Three upright tubes, 48.3 mm in diameter with a 3.2 mm wall, carry the gate side of a milking stall, and each needs a foot on the concrete floor; that makes 600 a year. The tube stands upright on the middle of the foot, and four M12 floor anchors hold it down. The tubes are tied together 1,930 mm up, so a 1,000 N kick at 1 m height leaves about 360 N m at the foot, and urine, manure and wash water surround it and can also get into the tube.

The foot is a flat plate of 304, cut by laser with all its holes in one pass. At 600 a year nothing more is needed than the weld to the tube.

I make it 150 mm square, with the anchors on a 106 mm square, 22 mm in from the edges. That leaves 29 mm from the tube to the line of anchors, enough for the weld and a wrench.

Under the kick, one pair of anchors pulls with 360 / 0.106 = 3.4 kN, or 1.7 kN each. This bends the plate along the tube's side: 3,400 N × 29 mm on a modulus of 150 × 9.53² / 6 = 2,270 mm³ gives 43 MPa. The 9.53 mm plate is thus stiff as well as strong, and stays flat on the floor.

The anchor holes are 14 mm, which forgives some error in drilling concrete. A fifth one in the middle drains the tube. The floor shuts it from below, and by itself it would let out only what seeps away under the plate, so a slot 10 mm wide leads from it to the middle of one edge. The foot is welded on with this edge facing a neighbouring tube, where a kick at the gate strains the weld least, and the weld is left open across the slot. The laser cuts it in the same pass, and on the 140 mm of plate left on that side the stress is 47 MPa at most. The corners have 10 mm radii for the sake of hooves.

CAD program (FreeCAD, mm):

```python
"""Stall foot."""

import FreeCAD as App
import Part
from FreeCAD import Vector

PLATE_10 = 9.53
CLEAR = {3: 3.4, 4: 4.5, 5: 5.5, 6: 6.6, 8: 9, 10: 11, 12: 14}
FOOT = 150
ANCHOR_EDGE = 22
DRAIN_SLOT = 10  # width


def row(count, pitch, middle=0):
    return [middle + pitch * (k - (count - 1) / 2) for k in range(count)]


def grid(us, vs):
    return [(u, v) for u in us for v in vs]


def four(width, height, at=(0, 0)):
    return grid(row(2, width, at[0]), row(2, height, at[1]))


def foot_plate(size, t):
    plate = Part.makeBox(size, size, t, Vector(-size / 2, -size / 2, 0))
    corners = [e for e in plate.Edges if e.BoundBox.ZLength > t / 2]
    plate = plate.makeFillet(10, corners)
    spots = [(0, 0), *four(size - 2 * ANCHOR_EDGE, size - 2 * ANCHOR_EDGE)]
    holes = [Part.makeCylinder(CLEAR[12] / 2, t, Vector(x, y, 0)) for x, y in spots]
    return plate.cut(holes)


def make_stall_foot():  # its slot points along the row of tubes and lets water out of the tube; the weld stays open across it
    slot = Part.makeBox(FOOT / 2, DRAIN_SLOT, PLATE_10, Vector(0, -DRAIN_SLOT / 2, 0))
    return foot_plate(FOOT, PLATE_10).cut(slot).removeSplitter()


result = make_stall_foot()
Part.show(result)
```
